A flight-control board carries a gyro that motor vibration would upset. It hangs at its four corners on one soft mount each. Heights count from the frame plate.

- The board is 1.0 mm thick, its underside at 2.8 mm. Each corner has a 3.5 mm round seat, open to the outside through a 2.6 mm mouth. The mount goes in by hand from the side and must stay in while the board is handled.
- A screw shoulder, 2.5 mm in diameter, passes through the mount.
- A hard face at least 3.8 mm across closes down to 5.0 mm and stops there. The mount must be under light pressure at both ends, without rattle.
- The board and what it carries weigh about 6.5 g and see 7 g, so each mount takes about 0.1 N. Crashes add shocks.
- The board runs hot, to an estimated 85 °C.
- Four per craft make 80,000 a year.

Silicone stays soft at 85 °C and keeps its spring, so the mount is moulded in it. The mould parts through the axis, because the groove for the board would lock a mould that opened along it.

The neck is 3.5 mm to fill the seat. It squeezes through the 2.6 mm mouth and springs back behind it. Lips of 4.6 mm overlap the seat's edge by 0.55 mm. The 2.5 mm bore matches the screw's shoulder, so there is no play.

Free height is 5.6 mm in a 5.0 mm space: 0.6 mm of squeeze in all. The board floats between the two ends, so both carry the same force: the lower end, 3.1 mm long when free, gives about 0.4 mm, and the upper, 1.5 mm long, about 0.2 mm. Both stay under pressure, and the board settles about 0.1 mm below its nominal 2.8 mm. As the screw stops on its shoulder, that squeeze comes out the same however hard it is tightened. The outer rims are rounded by 0.3 mm.

The model, in build123d:

```python
"""Grommet."""

from functools import cache
from build123d import *

LEAD_IN = 0.3
BOARD_T = 1
BOARD_Z = 2.8
BOARD_TOP = BOARD_Z + BOARD_T
GROMMET_SEAT_D = 3.5
SHOULDER_D = 2.5
GROMMET_D, GROMMET_BORE, GROMMET_LIP = 4.6, SHOULDER_D, 1.2
GROMMET_H, GROMMET_SQUEEZE = BOARD_TOP + GROMMET_LIP, 0.3  # the fitted height; each end is moulded this much longer than its nominal share of it


def outline(corners, r=0):
    """A sketch through corners (x, y), each rounded by its own third number or by r."""
    turning = sum(a[0] * b[1] - b[0] * a[1] for a, b in zip(corners, [*corners[1:], corners[0]]))
    corners = [(x, y, own[0] if own else r) for x, y, *own in (corners if turning > 0 else corners[::-1])]
    with BuildSketch() as shape:
        Polygon(*(c[:2] for c in corners), align=None)
        for radius in sorted({c[2] for c in corners} - {0}):
            these = [Vector(x, y) for x, y, own in corners if own == radius]
            fillet([v for v in shape.vertices() if any((Vector(v) - p).length < 1e-4 for p in these)], radius)
    return shape.sketch


@cache
def make_grommet():
    bore, neck, rim = GROMMET_BORE / 2, GROMMET_SEAT_D / 2, GROMMET_D / 2
    low, high = -GROMMET_SQUEEZE, GROMMET_H + GROMMET_SQUEEZE
    with BuildPart() as grommet:
        with BuildSketch(Plane.XZ):
            add(outline([(bore, low), (rim, low, LEAD_IN), (rim, BOARD_Z), (neck, BOARD_Z), (neck, BOARD_TOP), (rim, BOARD_TOP), (rim, high, LEAD_IN), (bore, high)]))
        revolve(axis=Axis.Z)
    return grommet.part


result = make_grommet()
```
